In a magnetically driven slide, a stack of ring magnets and steel yokes surrounds the cylinder tube. This part keeps the stack and its two end bearings on one axis, as a unit that floats in the carriage.

- Stack: 34 mm long; yokes 36.95 mm across, magnets 36.8 mm.
- End bearings: each enters by 16.8 mm, guided at 36.95 mm and gripped at 37.08 mm over its last 4 mm. Outside that is a 40 mm flange.
- One bearing stops on its flange; the other must stop on the stack, which it clamps.
- Carriage bore: 44 mm. Keep at least 1.5 mm clear all round.
- It must not weaken the magnets' pull towards the tube.
- One per slide, for 2,000 slides a year.

A steel sleeve would carry flux round the outside of the magnets and rob the tube side, so this one is aluminium, 6061-T6 tube. It is sawn, faced and bored in one pass, which puts yokes and bearings on the same axis.

The 37 mm bore gives the yokes 0.025 mm of radial play and grips the bearings' press seats by 0.08 mm on diameter. An outside of 40 mm matches their flanges and leaves 2 mm all round in the carriage.

Length decides what gets clamped. Stack and both bearings measure 34 + 2 x 16.8 = 67.6 mm between the flanges. I make the sleeve 67.2 mm long. The last bearing therefore meets the stack with 0.4 mm still open under its flange. Chamfers of 0.5 mm in the bore start the press fits.

The model, in CadQuery:

```python
"""Sleeve."""

import cadquery as cq

BLOCK_L = 86
EDGE = 0.3
LEAD = 0.5
END_PLAY = 0.4  # of what lies trapped between two faces
RING_DEPTH = 5
SPACER_T = 2
SPACER_END = BLOCK_L / 2 - RING_DEPTH
CARTRIDGE_L = 2 * (SPACER_END - SPACER_T) - END_PLAY  # sleeve, stack and end bearings float as one between two spacer washers, 72 apart in the carriage
WEAR_FLANGE = 2
SLEEVE_D, SLEEVE_BORE = 40, 37
SLEEVE_L = CARTRIDGE_L - 2 * WEAR_FLANGE - END_PLAY  # one end bearing stops on its flange, the other on the stack


def rims(part, d):
    """The round edges of diameter d."""
    return part.edges("%CIRCLE").filter(lambda e: abs(2 * e.radius() - d) < 1e-4)


sleeve = cq.Workplane("XY").circle(SLEEVE_D / 2).circle(SLEEVE_BORE / 2).extrude(SLEEVE_L)
sleeve = rims(sleeve, SLEEVE_D).chamfer(EDGE)
sleeve = rims(sleeve, SLEEVE_BORE).chamfer(LEAD)

result = sleeve
```
